We want one small bracket for two jobs on a cabinet: twelve hold the ends of light curtain bars, and four hold a clear window. At 40 cabinets a year that is 640.

In both jobs it sits on a 40 mm wide frame face and may pass that face's edge by up to 3 mm. An M5 screw goes into the slot along the middle of the face, 20 mm from the edge. At the edge an M4 screw runs parallel to the face, 13 mm above it, and holds the bar or the pane.

A curtain bar weighs 0.57 kg on two brackets, and the window 3.8 kg on four. Allow for a knock of 50 N at the M4 screw, along its axis. Nothing may stand more than 25 mm above the face. The brackets remain visible and get wiped with cleaner.

Two screws at right angles call for a plain angle. I laser-cut it from 2 mm stainless 304, fold it once and tumble it. It then needs no coating that cleaning could wear off.

The long leg is 32 mm and lies on the frame. Its 5.5 mm hole is 22 mm from the outer corner, because the upright leg, 2 mm thick, stands just beyond the face's edge. The upright leg is 20 mm high, with a 4.5 mm hole at 13 mm.

The width is 24 mm. A 50 N knock with a 12 mm lever bends the bracket with 600 N mm. It is weakest at the M5 hole, where the section modulus is 18.5 x 2² / 6 = 12.3 mm³, so the stress is 49 MPa, far below yield. The weight of bar or window is only 3 to 9 N a bracket.

The holes lie on the centre line, so there is no left or right hand to mix up.

The model, in build123d:

```python
"""Curtain bracket."""

from build123d import *

UP = (0, 0, 1)
DOWN = (0, 0, -1)
LEFT = (-1, 0, 0)
CUT = Mode.SUBTRACT
CLEAR = {3: 3.4, 4: 4.5, 5: 5.5, 6: 6.6, 8: 9, 10: 11}
CELL = 40  # profile series 40, slot 8
CURTAIN_OUT = 20
BRACKET_T = 2
BRACKET_H = 24
BRACKET_LEG = 32
BRACKET_HOLE = 13


def pm(a, about=0):
    return about - a, about + a


def at(origin=(0, 0, 0), z=UP, x=None):
    return Location(Plane(origin, x_dir=x, z_dir=z))


def block(x, y, z, mode=Mode.ADD):
    """A box. Each size is a span (from, to), or a width about the origin."""
    spans = [s if isinstance(s, tuple) else pm(s / 2) for s in (x, y, z)]
    with Locations(tuple(sum(s) / 2 for s in spans)):
        Box(*(abs(s[1] - s[0]) for s in spans), mode=mode)


def boss(points, out, d, length, mode=Mode.ADD):
    with Locations(*[at(p, out) for p in points]):
        Cylinder(d / 2, length, align=(Align.CENTER, Align.CENTER, Align.MIN), mode=mode)


def drill(mouths, out, d, depth):
    """Holes from a face that looks along out."""
    boss(mouths, tuple(-v for v in out), d, depth, CUT)


def flange(edge, out, length, height, t, up=UP):
    """A square bend of inner radius t and its leg. edge is the middle of the outer corner."""
    with BuildSketch(Plane(edge, x_dir=out, z_dir=Vector(out).cross(Vector(up)))) as section:
        with BuildLine():
            CenterArc((-2 * t, 2 * t), 2 * t, 270, 90)
            Polyline((0, 2 * t), (0, height), (-t, height), (-t, 2 * t))
            CenterArc((-2 * t, 2 * t), t, 270, 90)
            Line((-2 * t, t), (-2 * t, 0))
        make_face()
    extrude(section.sketch, length / 2, both=True)


with BuildPart() as bracket:
    block((2 * BRACKET_T, BRACKET_LEG), BRACKET_H, (0, BRACKET_T))
    flange((0, 0, 0), LEFT, BRACKET_H, CURTAIN_OUT, BRACKET_T)
    drill([(CELL / 2 + 2, 0, 0)], DOWN, CLEAR[5], BRACKET_T)
    drill([(0, 0, BRACKET_HOLE)], LEFT, CLEAR[4], BRACKET_T)

result = bracket.part
```
